- Separates the two chambers of a flat air bag that lifts a hinged plate on a pipe robot. Distances run forward from the hinge.
- Lower chamber: 55 mm wide, from 70 to 194; it pushes up.
- Upper chamber: from 22 to 193; it pushes down over its whole length. Both are bonded to this part.
- Air must pass between the chambers at 130, on the centre line, through 6 mm.
- It folds into a hollow 48 mm wide at its mouth, with sides that slope in to 35 mm at the roof, open at the front; the upper chamber needs 5.5 mm of the 7.8 mm depth.
- Pressure 4.5 bar, vented after each use.
- Damp, with sewage nearby; no edge may cut the rubber.
- 10 a year.

The upper chamber reaches 48 mm further toward the hinge than the lower one. There the plate is a cantilever under full pressure. Per millimetre of width the moment is 0.45 × 48² / 2 = 518 N mm. At 2.28 mm thickness that gives at most 598 MPa, since a bag presses less near its rim.

Soft stainless sheet would stay bent at that stress, and a much thicker one doesn't fit the hollow. Hard-rolled spring steel 301 carries it and resists the damp.

The outline is a plain strip, 175 x 43 mm, which leaves 2.5 mm on each side at the hollow's mouth, and about 0.9 mm at the tightest place, beside the strip's rounded upper edges. R2 corners spare the rubber. One 6 mm hole lets the air through. The strip stays flat, so laser cutting shapes it without a tool. But the edges come off the laser square and sharp, and the lower chamber reaches 6 mm past them on each side: at 4.5 bar they can cut its rubber. So all edges, with both rims of the hole, are deburred and rounded to R0.5 before the chambers are bonded on.

The part in FreeCAD (millimetres):

```python
"""Bag plate. The hinge is at x = 0 and forward is -x; z = 0 is the face toward the lower chamber."""

import FreeCAD as App
import Part
from FreeCAD import Vector

BRACE_FRONT = -197
BAG_END = -22
BAG_PORT = -130
BAG_PLATE_T = 2.28
BAG_BORE = 6
BAG_PLATE_EDGE = 0.5  # radius of all edges, so that none cuts the rubber


plate = Part.makeBox(BAG_END - BRACE_FRONT, 43, BAG_PLATE_T, Vector(BRACE_FRONT, -21.5, 0))
corners = [e for e in plate.Edges if abs(e.CenterOfMass.z - BAG_PLATE_T / 2) < 0.1]
plate = plate.makeFillet(2, corners)
plate = plate.cut(Part.makeCylinder(BAG_BORE / 2, BAG_PLATE_T, Vector(BAG_PORT, 0, 0)))
rims = [e for e in plate.Edges if abs(e.CenterOfMass.z - BAG_PLATE_T / 2) > 0.1]
plate = plate.makeFillet(BAG_PLATE_EDGE, rims)  # round both faces and the hole's rims

result = plate
Part.show(result)
```
